A switch must be lockable at OFF with a padlock, and this is the fixed half of that lock. It is welded to the outside of a painted steel box wall.

Take the switch's pivot axis as datum, with the moving bracket upright at OFF. The bracket is 38 wide and has a flange standing out to 28 from the wall. The flange's outer face is 27 above the axis, and it is 3 thick. Its 8 mm padlock hole is 11.5 to the right of the axis and 18 from the wall. Toward ON the bracket turns 28 degrees clockwise; it also turns 5 degrees the other way to reset, and must stay free to.

Shackles are 4.76 to 6.35 mm. With the lock on, the switch must not get near half travel. A 150 N pull on the 161 mm handle puts about 950 N sideways on the shackle. 2,000 a year, indoors.

Sideways load on a shackle 18 mm from the wall is what sizes this tab. It is an angle of 3 mm S235, laser cut and bent once. The standing leg is 17 wide, so the root sees 950 x 18 / (3 x 17² / 6) = 118 MPa, half the yield stress. The other leg runs up the wall to 54 above the axis and gives length for the weld.

The tab stands only over the right half of the bracket, which sinks on the way to ON. Its lower face is 31 above the axis, 4 mm over the flange. At 5 degrees of reset the flange's corner rises to 28.6, so it still clears.

The 8 mm hole is 9.5 from the axis, 2 mm short of the bracket's. This offset takes up slack in the ON direction: I estimate 7 degrees left with a 4.76 shackle and 2 with a 6.35. Outer corners are rounded to 3.

The model, in CadQuery:

```python
"""Padlock tab. Stands close over the half of the bracket that sinks on the way to ON."""

import cadquery as cq

PLATE = 3
BRACKET_W = 38
BRACKET_OUT = 28
PADLOCK_D, PADLOCK_OUT = 8, 18
LOCK_TAB_HOLE_X = 9.5
LOCK_TAB_W, LOCK_TAB_UP, LOCK_TAB_H = 17, 31, 23


def bent(plane, up, height, out, t):
    """Section of sheet t thick, bent square; the inside radius is one thickness."""
    r = 2 * t
    return (
        plane.moveTo(up + height, 0)
        .lineTo(up + r, 0)
        .tangentArcPoint((up, r), relative=False)
        .lineTo(up, out)
        .lineTo(up + t, out)
        .lineTo(up + t, r)
        .tangentArcPoint((up + r, t), relative=False)
        .lineTo(up + height, t)
        .close()
    )


tab = (
    bent(
        cq.Workplane("YZ", origin=(BRACKET_W / 2, 0, 0)),
        LOCK_TAB_UP, LOCK_TAB_H, BRACKET_OUT, PLATE,
    )
    .extrude(-LOCK_TAB_W)
    .edges("|Y and >Z")
    .fillet(3)
)
padlock_hole = (
    cq.Workplane("XZ", origin=(LOCK_TAB_HOLE_X, LOCK_TAB_UP + PLATE / 2, PADLOCK_OUT))
    .circle(PADLOCK_D / 2)
    .extrude(PLATE, both=True)
)

result = tab.cut(padlock_hole)
```
